- Two water hoses and a coax cable follow a moving transducer head. This part takes their pull, so that it never reaches the fittings.
- Datum: the axis of the feed fitting, where it leaves the head's flat vertical side.
- The drain fitting is level with it, 16 mm toward the front. Both reach 13 mm out from the side.
- The head has two M3 threads, 8 mm deep, 20 mm below the two fittings.
- Hose and cable clips: foot 13 x 8 mm, one M3 screw each. A clip holds a 6 mm hose with its centre 9 mm off the seat.
- The coax, 1.8 mm thick, comes from a plug under the head.
- The head travels 110 x 110 mm and 20 mm in height. Take 30 N down on one hose clip, the thrust that an axis works with.
- Splashes of water; 150 a year.

A length of angle does this job: one leg screws to the head and the other carries the clips. It is sawn from 60 x 20 x 4 mm 6061 angle, drilled and tapped in a jig, and black anodised against the splashes.

- **Height:** the top of the long leg lies 9 mm below the fittings' axes. With the clips on it, both hoses run straight from fitting to clip.
- **Reach:** the hose clips sit 50 mm out, which leaves 37 mm of free hose beyond each fitting.
- **Length:** 32 mm covers the two hoses at 16 mm spacing, with 8 mm beyond each.
- **Coax:** its hole is midway between the hoses and 30 mm out. The clip goes underneath, on the side that the cable comes from.
- **Thickness:** 4 mm takes the M3 threads. At the screw holes in the short leg, 30 N x 48 mm / 67 mm³ = 21 MPa.

The model, in build123d:

```python
"""Hose bracket. Takes the pull of both hoses and of the coax.

Drawn upside down: z = 0 is the top of the long leg, 9 mm below the datum, and +Z points down.
+Y points out from the head's side, and -X to the front.
"""

from build123d import *

DRAIN = (-22, -16)
HOSE_ANGLE = (60, 20, 4)
HOSE_SCREW_Z = 11
HOSE_TIE = 50
COAX_TIE = (-8, 30)
UP = (0, 0, 1)
FORE = (0, -1, 0)
AFT = (0, 1, 0)
CLEAR = {3: 3.4, 4: 4.5, 5: 5.5}
CUT = Mode.SUBTRACT


def seats(out, points):
    """Places on a face, with z pointing out of it."""
    return [Plane(p, z_dir=out).location for p in points]


def level(z, points, out=UP):
    return seats(out, [(x, y, z) for x, y in points])


def upright(y, points, out=FORE):
    return seats(out, [(x, y, z) for x, z in points])


def drill(spots, d, depth):
    with Locations(*spots):
        Cylinder(d / 2, depth, align=(Align.CENTER, Align.CENTER, Align.MAX), mode=CUT)


def profile(points, radius, z, plane=Plane.XY):
    with BuildSketch(plane.offset(z[0])) as outline:
        Polygon(*points, align=None)
        if radius:
            fillet(outline.vertices(), radius)
    extrude(outline.sketch, z[1] - z[0], dir=plane.z_dir)


def hose_screws(y):
    return upright(y, [(x, HOSE_SCREW_Z) for x in (0, DRAIN[1])], AFT)


w, h, t = HOSE_ANGLE
with BuildPart() as p:
    profile([(0, 0), (w, 0), (w, t), (t, t), (t, h), (0, h)], 0, (DRAIN[1] - 8, 8), Plane.YZ)
    drill(hose_screws(t), CLEAR[3], t)
    drill(level(t, [(0, HOSE_TIE), (DRAIN[1], HOSE_TIE), COAX_TIE]), 3, t)

result = p.part
```
